The thumb sets a pipe wrench's opening by turning this nut, which draws a flat threaded shank through a frame and then holds it against 12.1 kN along the axis. The shank is 12 mm thick and 22 mm across its threaded edges, with a right-hand trapezoidal thread of 5 mm pitch, 30° between flanks, 18 mm root diameter and grooves 2.3 mm wide at the floor; the nut sits centred on it in a window 19.4 mm long and 36 mm wide, through two cheeks that are 13 mm apart inside and 24 mm over their outer faces, and one end bears on the window's wall. Fingers will be wet and oily, grit gets into the thread, and the yearly need is 20,000.

I turn this from C45 bar, then harden and blacken it. At 32 mm across, it stands 4 mm proud of both cheeks, so the thumb finds it from either side, and a diamond knurl 0.3 mm deep gives oily fingers a hold. The length of 19 mm leaves 0.4 mm of play in the window.

The 19 mm bore clears the shank's root by 0.5 mm all round, and the thread has 0.25 mm of radial play for grit. Between the 1.5 mm chamfers there are 16 mm of full thread, or 3.2 turns. The shank touches only about 40 % of each turn, so the flanks share roughly 123 mm²: 12.1 kN gives about 100 MPa, which hardened C45 carries easily. The chamfers also take the sharp edges off both ends.

CAD program (CadQuery, mm):

```python
"""Adjusting nut."""

from math import atan, degrees, pi, radians, sin, tan
import cadquery as cq

THREAD_D = 22
THREAD_PITCH = 5
THREAD_ANGLE = 30
NUT_FLAT = 1.8
THREAD_PLAY = 0.25  # a side
NUT_D, NUT_L, NUT_CHAMFER = 32, 19, 1.5
NUT_BORE = 19  # clears the rounded roots of the shank's thread
KNURL_TEETH, KNURL_DEPTH = 50, 0.3  # a rolled diamond knurl with flat tips, DIN 82 RGE 1.6
KNURL_PITCH, KNURL_FLAT, KNURL_ANGLE = 2.8, 0.3, 120  # its grooves, measured along the axis


def thread_groove(floor_r, mouth_r, flat, start, end):
    """The turns of a trapezoidal groove about X, which begins over the axis at x = start."""
    mouth = flat / 2 + abs(mouth_r - floor_r) * tan(radians(THREAD_ANGLE / 2))
    turn = (
        cq.Workplane("XZ")
        .polyline([(floor_r, -flat / 2), (mouth_r, -mouth), (mouth_r, mouth), (floor_r, flat / 2)])
        .close()
        .sweep(cq.Wire.makeHelix(THREAD_PITCH, THREAD_PITCH, floor_r), isFrenet=True)
        .solids()
        .val()
    )
    return [turn.moved(cq.Location(cq.Plane((start + k * THREAD_PITCH, 0, 0), xDir=(0, 0, 1), normal=(1, 0, 0))))
            for k in range(int((end - start) / THREAD_PITCH) + 1)]


root, rows, over = NUT_D / 2 - KNURL_DEPTH, int(NUT_L / KNURL_PITCH), 0.05
spread = tan(radians(KNURL_ANGLE / 2))
helix = atan(2 * pi * root / (KNURL_TEETH * KNURL_PITCH))
along = (KNURL_PITCH - KNURL_FLAT) / 2 + over * spread
diamond = (
    cq.Workplane("XY", origin=(0, 0, root - over))
    .polyline([(along, 0), (0, along * tan(helix)), (-along, 0), (0, -along * tan(helix))])
    .close()
    .extrude(KNURL_DEPTH + over, taper=degrees(atan(spread * sin(helix))))
    .solids()
    .val()
)
knurl = [diamond.moved(cq.Location((row * KNURL_PITCH / 2, 0, 0), (1, 0, 0), (k + (row + 1) / 2) * 360 / KNURL_TEETH))
         for row in range(-rows, rows + 1) for k in range(KNURL_TEETH)]

# a seat under each line of diamonds
blank = (
    cq.Workplane("YZ")
    .workplane(offset=-(NUT_L / 2 + KNURL_PITCH))
    .polygon(KNURL_TEETH, 2 * (root + 0.01))
    .circle(NUT_BORE / 2)
    .extrude(NUT_L + 2 * KNURL_PITCH)
)
grooves = thread_groove(THREAD_D / 2 + THREAD_PLAY, NUT_BORE / 2 - 0.5, NUT_FLAT, -3 * THREAD_PITCH, 2 * THREAD_PITCH)
nut = blank.val().cut(*grooves).fuse(*knurl).clean()

# faced to length, and chamfered inside and out
section = (
    cq.Sketch()
    .push([(0, (NUT_D + NUT_BORE) / 4)])
    .rect(NUT_L, (NUT_D - NUT_BORE) / 2 + 2 * over)
    .reset()
    .vertices()
    .chamfer(NUT_CHAMFER + over)
)
envelope = cq.Workplane("XY").placeSketch(section).revolve(360, (0, 0, 0), (1, 0, 0))

result = cq.Workplane(obj=nut).intersect(envelope)
```
